Eight servos per aircraft hang on screw-on covers in wing, tailplane and fins, and crews take them out in the field. The skins are only 1 mm plastic, so each cover needs a seat inside.

From the cover's centre: the cover is 72 mm square and 1.6 mm thick, and the opening in the skin is 73 mm square. Four 2.2 x 9.5 mm tapping screws sit at the corners of a 60 mm square. Servo, posts and plug pass inward through the seat; they reach 29 mm each way along the pushrod and up to 29.5 mm across it, but stay out of the corners. They go 20.5 mm deep.

At stall the pushrod pulls 190 N, 13.5 mm out from the cover's inner face. In six of the eight places it slants outward from the cover by about 10°. Make one seat for all eight places: 800 a year.

The screws need something thick to bite in, and the skin needs its opening stiffened. A square ring of 9 mm birch plywood does both, cut by laser and bonded inside the skin. Of each 9.5 mm screw, 7.9 mm enters the wood, so the points stay inside.

Outside it is 84 mm square, which laps the skin by 5.5 mm all round. The window is 62 mm square and lets servo, posts and plug through with at least 1.5 mm to spare. Its corners are cut off by 14 mm. Without that, the screws, 30 mm out each way, would stand in the opening; with it they have 8.5 mm of wood towards the window. Holes of 1.6 mm start them.

The pull tips the cover with 190 x 13.5 = 2.6 N·m, about 21 N on each of two screws. Its slant also lifts the cover, with 190 x sin 10° = 33 N. Even if one screw took all of that, it would bear 21 + 33 = 54 N.

CAD program (build123d, mm):

```python
"""Servo frame, drawn about its mid-thickness. The cover's centre lies at x -4, y -10, and y runs along the pushrod."""

from build123d import *

THICK = 9
COVER_MID = (-4, -10)
COVER_PITCH = 60
FRAME_SIZE = 84
FRAME_WINDOW = 62
FRAME_CORNER = 14
COVER_SCREWS = [(COVER_MID[0] + a * COVER_PITCH / 2, COVER_MID[1] + b * COVER_PITCH / 2) for a in (-1, 1) for b in (-1, 1)]

with BuildPart() as part:
    with BuildSketch() as plan:
        with Locations(COVER_MID):
            RectangleRounded(FRAME_SIZE, FRAME_SIZE, 12)
            Rectangle(FRAME_WINDOW, FRAME_WINDOW, mode=Mode.SUBTRACT)
        chamfer(plan.faces()[0].inner_wires()[0].vertices(), FRAME_CORNER)
        with Locations(*COVER_SCREWS):
            Circle(0.8, mode=Mode.SUBTRACT)
    extrude(amount=THICK / 2, both=True)

result = part.part
```
